A strip fuse is bolted across two M8 studs. At one end its blade rests on a copper bar 3.5 mm thick; at the other it would hang too low. A spacer is needed there, 60,000 a year.

- Datum is the steel seat round the stud: a flat ring 13.6 mm across, with a root radius that reaches 8.4 mm across at the stud.
- The blade above is 19 mm wide and must lie level with the other end within 0.2 mm.
- The nut clamps the stack with 7,500 N.
- Current goes from the blade straight into a lug on top, not through the spacer.
- The joint heats and cools with the load, in salt air, and both ends should expand alike.

Level seats fix the thickness at 3.5 mm, the same as the bar. The spacer need not conduct, but copper ETP expands as the bar does, and tin protects it in salt air.

It is a plain ring, 16 outside. That covers the whole steel seat and stays inside the 19 mm blade. The 8.5 hole clears the stud's root radius. On the blade it bears over 144 mm², or 52 MPa; on the steel seat 85 MPa, which cold-worked copper takes.

Blanked from strip, such a small thick ring would leave more than half the copper as scrap. So a slug of wire is upset to the disc and pierced, and only the middle is lost. Heading also work-hardens the copper. Tumbling and tinning follow.

The model, in CadQuery:

```python
"""Seat washer."""

import cadquery as cq

LINK_HOLE = 8.5
LINK_T = 3.5
SEAT_WASHER_D = 16
outside = SEAT_WASHER_D
hole = LINK_HOLE
thickness = LINK_T

result = (
    cq.Workplane("XY")
    .circle(outside / 2)
    .circle(hole / 2)
    .extrude(thickness)
)
```
